Spray must stay out, and grease in, where the two cast halves of a boat motor's steering housing meet; their flat faces are 3.3 mm wide and stand 0.8 mm apart when screwed up. With the steering axis as datum and x forward, the outline runs through (-154, ±50) with corner radius 6, (40, ±50) with radius 42 and (73, ±19) with radius 24; M4 screws pass at (-147.5, ±37.5), (-36, ±38.5) and (61, 0), the middle pair inside hollow dowels 6 mm across, in bosses up to 13 mm wide; at the other three the upper half's bosses are only 7.5 mm wide. A motor can inside comes within 5.9 mm of the outline on one flank. The yearly need is 3,000.

The joint is flat, so a flat frame cut on a steel-rule die is enough, and the die is cheap. NBR resists the grease. At 1 mm thick it is squeezed to the 0.8 mm gap, a fifth of its thickness.

The frame is 4.5 mm wide. That is 1.2 more than the cast face, so the face stays covered if the frame lies a little too far out, and it still clears the motor can by 1.4 mm.

Round each screw an eye 17 mm across covers the whole boss, to stop water that creeps up along the screw. The middle two holes are 6 mm and fit the dowels, which hold the limp frame in place while the upper half comes down. The other three are 4.5 mm, for there 6 mm is too wide: on the upper half's 7.5 mm bosses it leaves a ring of squeezed rubber only 0.75 mm wide, and with 1 mm of play round the M4 screw a small shift of the frame lets water in. At 4.5 mm the play is 0.25 mm and the squeezed ring 1.25 mm wide, as the lower half's screw holes are 5 mm wide at the joint.

The model, in CadQuery:

```python
"""Housing gasket."""

import cadquery as cq

GASKET_T = 1
HOUSING_REAR = -154
HOUSING_NOSE = 73
HOUSING_HALF = 50
HOUSING_PLAN = [(HOUSING_REAR, -HOUSING_HALF, 6), (40, -HOUSING_HALF, 42), (HOUSING_NOSE, -19, 24), (HOUSING_NOSE, 19, 24), (40, HOUSING_HALF, 42), (HOUSING_REAR, HOUSING_HALF, 6)]
HOUSING_SCREWS = [(-147.5, -37.5), (-147.5, 37.5), (-36, -38.5), (-36, 38.5), (61, 0)]
DOWEL = (4.5, 6, 10)
DOWELS = HOUSING_SCREWS[2:4]
SCREW_HOLE = 4.5  # round the three screws without dowels

outer = cq.Workplane("XY").polyline([(x, y) for x, y, r in HOUSING_PLAN]).close().extrude(GASKET_T)
for x, y, r in HOUSING_PLAN:
    outer = outer.edges(cq.selectors.NearestToPointSelector((x, y, GASKET_T / 2))).fillet(r)

eyes = (
    cq.Workplane("XY")
    .pushPoints(HOUSING_SCREWS)
    .circle(17 / 2)
    .extrude(GASKET_T)
    .intersect(outer)
)

result = (
    outer.faces(">Z").wires().toPending()
    .offset2D(-4.5)
    .cutBlind(-GASKET_T)
    .union(eyes)
    .pushPoints(DOWELS)
    .circle(DOWEL[1] / 2)
    .cutBlind(GASKET_T)
    .pushPoints([at for at in HOUSING_SCREWS if at not in DOWELS])
    .circle(SCREW_HOLE / 2)
    .cutBlind(GASKET_T)
)
```
